- Joins a robot's right knee drive to its sprung shin. Datum: knee axis; X down the shin, Y forward, Z outward.
- Drive output: face at z = -12, looking inward; 62 mm flange, six M5 on 52 mm, 5 mm dowel at radius 26. Screw heads round it, within 82 mm, reach z = -8.5.
- Drive's bearing cap, fast to the thigh: 94 mm across, from z = -4.5 to 1.5.
- Thigh barrel: radius 48, outward from z = 1.5.
- Shin pivot at (66, 41): two 17 × 9 mm flanged bushes, pressed in from inside, flanges seated at z = ±14; end caps with 28 mm spigots and three M3 on 35 mm.
- Leaf spring, 48 mm wide: root at y = 70, x = 6 to 47; M5 screws at x = 14 and 39, z = ±14. Its tip, at x = 162, is pulled rearward with 2 kN.
- End stop: 18 mm buffer at radius 62, z = -21 to -1; at 226.5 degrees stretched, 351.5 folded.
- Drive peak 178 N m; 10 a year.

Drive seat, pivot and spring root must keep their places to each other under 178 N m, so I mill all three from one block of 7075-T6.

The seat is an 11 mm floor with a 62 mm pilot and sunk screws. A shallow cup round it, 86 mm inside, clears the drive's screw heads.

From there the lever must reach past the thigh barrel to the outer bush. A bridge does that, cut back to radius 50.5, so it swings round the barrel with 2.5 mm to spare. It ends in a fork with 9 mm cheeks for the bushes.

The spring's root pries with 2 kN × 115 mm = 230 N m about the seat's end. The two far screws take most of it, about 3.3 kN each, which M5 threads in this alloy hold.

Both stops are part of the outline. A round-tipped finger meets the buffer with the leg stretched, and a shoulder of the arm meets it folded.

The model, in CadQuery:

```python
"""Right knee lever. Its finger meets the buffer on the thigh's post with the leg stretched.
Its shoulder meets it with the leg folded."""

import math
import cadquery as cq

THIGH = 120
PIVOT = (66, 41)  # spring pivot from the knee
THIGH_ANGLE = 44
SHIN_ANGLE = -36.5
PLAY = 0.04  # goes on a pilot's bore, or comes off the pilot
REAMED = 0.02  # dowel holes: under size to hold, over size to slip
LEAD = 0.5  # lead-in chamfers
BLEND = 6  # milled inside corners
PILOT = 1.5  # depth of pilots on bearings and output flanges
PITCH = {2.5: 0.45, 3: 0.5, 4: 0.7, 5: 0.8, 6: 1, 8: 1.25}
CLEAR = {2.5: 2.9, 3: 3.4, 4: 4.5, 5: 5.5, 6: 6.6, 8: 9}
HEAD = {2.5: 4.5, 3: 5.5, 4: 7, 5: 8.5, 6: 10, 8: 13}  # ISO 4762

# the knee drive's output
FLANGE_D = 62
OUT_PCD, OUT_M = 52, 5
DOWEL, DOWEL_R = 5, 26

PITCH_RANGE = (-50, 80)
KNEE_RANGE = (-76, 49)
BUFFER = (18, 20)
POST_ASIDE = THIGH / 2 * math.tan(math.radians(sum(PITCH_RANGE) / 2))  # the thigh's post lies behind its middle
POST_R = math.hypot(THIGH / 2, POST_ASIDE)
FINGER_AT = 52
FINGER_R = 6.5
FINGER_ROOT = (30, 12)
FINGER_LEAD = math.degrees(math.acos((POST_R**2 + FINGER_AT**2 - (FINGER_R + BUFFER[0] / 2) ** 2) / (2 * POST_R * FINGER_AT)))  # from post to finger, as they touch
LINK_T = 11  # a link's floor on a large output
HIP_FACE = -12  # pitch and knee outputs from the leg's plane
CUP_R, CUP_BORE, CUP_RIM = 47, 86, -5  # the cup's outer radius, bore and rim level
FORK_IN, FORK_OUT, FORK_R = 14, 23, 22  # the spring pivot's fork
PIVOT_BUSH = (17, 9, 23, 1)
BUSH_END = FORK_IN + PIVOT_BUSH[1] - PIVOT_BUSH[3]
CAP_PCD = 35
CAP_PILOT = 28
KNEE_SPRING = (6, 178)
KNEE_SEAT = 70
KNEE_ROOT = 41
KNEE_ROOT_HOLES = [(x, z) for x in (14, 39) for z in (-14, 14)]
KNEE_ARM_R, KNEE_SHOULDER = 26, (61, 14, 12)  # place and radius of the lever's shoulder, which is the folded leg's stop
BRIDGE_R, BRIDGE_Y = 50.5, 31  # the lever's bridge swings round the knee's barrel
KNEE_FINGER = 180 + sum(PITCH_RANGE) / 2 + THIGH_ANGLE - SHIN_ANGLE - KNEE_RANGE[1] - FINGER_LEAD  # on the knee lever


def polar(radius, angles):
    return [(radius * math.cos(math.radians(a)), radius * math.sin(math.radians(a))) for a in angles]


def bolt_circle(pcd, count, start=0):
    return polar(pcd / 2, [start + k * 360 / count for k in range(count)])


def belt(z0, z1, *wheels):
    """A plate from z0 to z1 with the outline of a belt drawn anticlockwise round circles (x, y, radius); radius 0 is a sharp corner."""
    normals = [math.atan2(b[1] - a[1], b[0] - a[0]) - math.acos((a[2] - b[2]) / math.dist(a[:2], b[:2])) for a, b in zip(wheels, wheels[1:] + wheels[:1])]
    on = lambda w, angle: (w[0] + w[2] * math.cos(angle), w[1] + w[2] * math.sin(angle))
    outline = cq.Workplane("XY", origin=(0, 0, z0)).moveTo(*on(wheels[-1], normals[-1]))
    for k, wheel in enumerate(wheels):
        come, go = normals[k - 1], normals[k]
        outline = outline.lineTo(*on(wheel, come))
        if wheel[2]:
            outline = outline.threePointArc(on(wheel, come + (go - come) % math.tau / 2), on(wheel, go))
    return outline.close().extrude(z1 - z0)


def blended(plate, radius=BLEND):
    """The plate with its sharp inside corners rounded for the cutter."""
    solid = plate.solids().val()

    def inside_corner(edge):
        c = edge.Center()
        return sum(solid.isInside(cq.Vector(c.x + x, c.y + y, c.z)) for x, y in bolt_circle(0.4, 36, 3)) > 19

    return plate.edges("|Z").filter(inside_corner).fillet(radius)


def drill(spots, d, z0, z1):
    return cq.Workplane("XY", origin=(0, 0, z0)).pushPoints(spots).circle(d / 2).extrude(z1 - z0)


def socket(d, mouth, floor, lead=LEAD):
    """A bore with a lead-in chamfer."""
    inward = cq.Vector(0, 0, math.copysign(1, floor - mouth))
    cone = cq.Solid.makeCone(d / 2 + lead, d / 2, lead, cq.Vector(0, 0, mouth), inward)
    return drill([(0, 0)], d, mouth, floor).union(cq.Workplane(obj=cone))


start, end = KNEE_SPRING[0], KNEE_SPRING[0] + KNEE_ROOT
seat = ((end, KNEE_SEAT, 0), (start, KNEE_SEAT, 0))
fork = ((*PIVOT, FORK_R), *seat, (start, BRIDGE_Y, 0))

# outer cheek, with the arm and the finger
lever = blended(
    belt(-FORK_OUT, -FORK_IN, (0, 0, CUP_R), (start, KNEE_SEAT, 0))
    .union(belt(-FORK_OUT, -FORK_IN, (0, 0, KNEE_ARM_R), KNEE_SHOULDER, (*PIVOT, FORK_R), *seat))
    .union(
        belt(
            -FORK_OUT,
            -FORK_IN,
            (*polar(FINGER_ROOT[0], [KNEE_FINGER])[0], FINGER_ROOT[1]),
            (*polar(FINGER_AT, [KNEE_FINGER])[0], FINGER_R),
        )
    )
)
lever = lever.union(belt(-FORK_IN, CUP_RIM, (0, 0, CUP_R), *seat))

# bridge and inner cheek, clear of the knee's barrel
span = cq.Workplane("XY", origin=(start, 0, CUP_RIM)).box(KNEE_ROOT, KNEE_SEAT, FORK_IN - CUP_RIM, centered=False)
bridge = (
    belt(CUP_RIM, FORK_IN, *fork)
    .intersect(span)
    .union(belt(FORK_IN, FORK_OUT, *fork))
    .cut(drill([(0, 0)], 2 * BRIDGE_R, CUP_RIM, FORK_OUT))
)
lever = lever.union(bridge)

# The shallow cup that hides the drive's screw heads, with the drive's seat in its floor:
# pilot, six sunk screws and a dowel.
back, sunk = HIP_FACE - LINK_T, HIP_FACE - LINK_T / 2
screws = bolt_circle(OUT_PCD, 6, 30)
lever = (
    lever.cut(drill([(0, 0)], CUP_BORE, HIP_FACE + PILOT, CUP_RIM))
    .cut(socket(FLANGE_D + PLAY, HIP_FACE + PILOT, HIP_FACE))
    .cut(drill(screws, HEAD[OUT_M] + 0.5, back, sunk))
    .cut(drill(screws, CLEAR[OUT_M], sunk, HIP_FACE))
    .cut(drill([(DOWEL_R, 0)], DOWEL + REAMED, back, HIP_FACE))
)

# Bush seats, cap pilots and cap threads in both cheeks of the fork.
for side in (-1, 1):
    lever = (
        lever.cut(socket(CAP_PILOT, side * FORK_OUT, side * BUSH_END, 0.3).translate((*PIVOT, 0)))
        .cut(drill([PIVOT], PIVOT_BUSH[0], side * BUSH_END, side * FORK_IN))
        .cut(drill(bolt_circle(CAP_PCD, 3), 3, side * FORK_OUT, side * FORK_IN).translate((*PIVOT, 0)))
    )

# Blind threads in the spring's seat, with the core hole two pitches deeper.
threads = cq.Workplane("XZ", origin=(0, KNEE_SEAT, 0)).pushPoints(KNEE_ROOT_HOLES).circle(5 / 2).extrude(10)
cores = (
    cq.Workplane("XZ", origin=(0, KNEE_SEAT - 10, 0))
    .pushPoints(KNEE_ROOT_HOLES)
    .circle(round(5 - PITCH[5], 1) / 2)
    .extrude(2 * PITCH[5])
)
lever = lever.cut(threads).cut(cores)

result = lever
```
